An anchor inside a model glider's nose, for a display trim piece that the owner screws on from below and removes to fly.

Datum: x behind the nose, y to the left of the centreline, z up from the ground line, in mm.
- Two M3 × 16 nylon screws come up at (82, 3.2) and (102, −3.2). Their heads bear at z 15 in the trim.
- Each needs a metal thread that survives frequent use.
- The belly's outside on the centreline is at z 23.9 at x 82 and z 18.8 at x 102. The shell is 0.5 thick, curves both ways and has its seam at y 0.
- Free space inside: x 77 to 115, up to z 44.
- The trim weighs under 30 g and gets knocked in handling.
- The nose shell is thin, so spread the load.
- 150 a year.

The underside has to match a belly that slopes and curves, so I print the block in PA12 from powder. It then beds on the shell with an even 0.19 mm of glue.

Seen from above it is a slot shape 9 mm wide round the two screw positions, 30 mm long. It crosses the seam, so both halves of the shell carry the trim. The top is flat at z 31, where the 16 mm screws end. The block is about 6 mm high at the front screw and 11 mm at the rear.

Two brass heat-set inserts, 4 mm long, go in from the top, in holes 3.96 mm wide and 4 mm deep. Below them the hole narrows to 3.4 mm for the screw. A tightened screw therefore pulls its insert down onto a shoulder, and the knurl does not have to hold the pull alone. With inserts put in from below, the same pull would draw them out.

CAD program (CadQuery, mm):

```python
"""Ornament block. Bonded inside the belly; it holds the inserts for the nose ornament.

The nose is at x = 0 and points to +x, so the brief's x is negative here; y and z are as in the brief."""

import math
import cadquery as cq

HULL = [(0, 1.5, 65.5, 69.5, 67.5), (-4, 4.5, 61, 74, 67), (-12, 9, 53.5, 81, 65), (-30, 16, 42, 93, 62), (-65, 27, 29, 111.5, 59),
        (-110, 37, 17, 129.5, 59), (-170, 46, 7.5, 148, 59), (-215, 49.5, 4.5, 160.5, 59), (-250, 50, 4, 164.5, 59), (-300, 49, 5, 158, 59),
        (-380, 45.5, 8, 146, 59), (-480, 40.5, 11.5, 132, 59), (-600, 35, 14.5, 117.5, 60), (-750, 29.5, 20, 105.5, 61),
        (-880, 25, 26.5, 99, 62), (-970, 20.5, 34, 92.5, 63), (-1020, 16.5, 41.5, 86, 63), (-1040, 14.5, 45, 82.5, 63)]
HULL_FULLNESS = (2.4, 2.2)  # above and below the widest line; 2 is an ellipse
LENGTH, TAIL_ROUND = 1040, 4
HULL_WALL = 0.5
SIDE_PLAY = 0.12
BOND = 0.19
HULL_INSIDE = HULL_WALL + BOND
INSERT_HOLE = 3.96
INSERT_LENGTH = 4
M3_HOLE = 3.4
NOSE_SCREWS = ((-82, 3.2), (-102, -3.2))
NOSE_BLOCK_TOP = 31


def between(rows, at):
    """The row of a table at any place along its first column, on a smooth curve through the given rows."""
    rows = sorted(rows)
    k = min(max(sum(r[0] <= at for r in rows) - 1, 0), len(rows) - 2)

    def slope(i, c):
        before, after = [(rows[j + 1][c] - rows[j][c]) / (rows[j + 1][0] - rows[j][0]) for j in (max(i - 1, 0), min(i, len(rows) - 2))]
        a, b = rows[i][0] - rows[max(i - 1, 0)][0], rows[min(i + 1, len(rows) - 1)][0] - rows[i][0]
        return (before * b + after * a) / (a + b)

    h = rows[k + 1][0] - rows[k][0]
    t = (at - rows[k][0]) / h
    return [(1 + 2 * t) * (1 - t) ** 2 * rows[k][c] + t * t * (3 - 2 * t) * rows[k + 1][c] + h * t * (1 - t) * ((1 - t) * slope(k, c) - t * slope(k + 1, c))
            for c in range(1, len(rows[0]))]


def curve(points):
    """A closed spline with one step of its parameter from point to point, so that sections match in a loft."""
    return cq.Edge.makeSpline([cq.Vector(*p) for p in points], periodic=True, parameters=list(range(len(points) + 1)))


def hull_row(x, wall=0.0):
    """Half width, keel, crown and widest line of the fuselage at x, that far inside its skin."""
    row, ahead = between(HULL, x), between(HULL, x + 0.1)
    width, keel, crown = (v + way * wall * math.hypot(1, (a - v) / 0.1) for v, a, way in zip(row, ahead, (-1, 1, -1)))
    return width - SIDE_PLAY * (wall >= HULL_INSIDE), keel, crown, row[3]


def hull_points(x, wall=0.0, count=28):
    """The fuselage's section at x, from the right side over the crown and back under the keel."""
    width, keel, crown, widest = hull_row(x, wall)
    points = []
    for k in range(count):
        c, s = -math.cos(2 * math.pi * k / count), math.sin(2 * math.pi * k / count)
        n, high = (HULL_FULLNESS[0], crown - widest) if s > 0 else (HULL_FULLNESS[1], widest - keel)
        r = (abs(c) ** n + abs(s) ** n) ** (-1 / n)
        points.append((x, width * r * c, widest + high * r * s))
    return points


def graded(start, end, first, growth, most):
    """Stations whose step grows from first up to most: a loft through sudden changes of step bulges."""
    runs = [0.0]
    while runs[-1] < abs(end - start):
        runs.append(runs[-1] + min(first + growth * runs[-1], most))
    return [start + (end - start) * run / runs[-1] for run in runs]


def hull(wall, front, back):
    """A stretch of the fuselage from front to back as one solid, that far inside its skin."""
    stations = [x for x in graded(-max(wall - 0.05, 0), TAIL_ROUND - LENGTH, 2.5, 0.2, 22) if back <= x <= front]
    return cq.Solid.makeLoft([cq.Wire.assembleEdges([curve(hull_points(x, wall))]) for x in stations])


def pod(wall):
    return hull(wall, -22, -300)


(x1, y1), (x2, y2) = NOSE_SCREWS

result = (
    cq.Workplane("XY")
    .center((x1 + x2) / 2, (y1 + y2) / 2)
    .slot2D(math.hypot(x1 - x2, y1 - y2) + 9, 9, math.degrees(math.atan2(y1 - y2, x1 - x2)))
    .extrude(NOSE_BLOCK_TOP)
    .intersect(cq.Workplane(obj=pod(HULL_INSIDE)))
    .faces(">Z")
    .workplane(origin=(0, 0, NOSE_BLOCK_TOP))
    .pushPoints(NOSE_SCREWS)
    .cboreHole(M3_HOLE, INSERT_HOLE, INSERT_LENGTH)
)
```
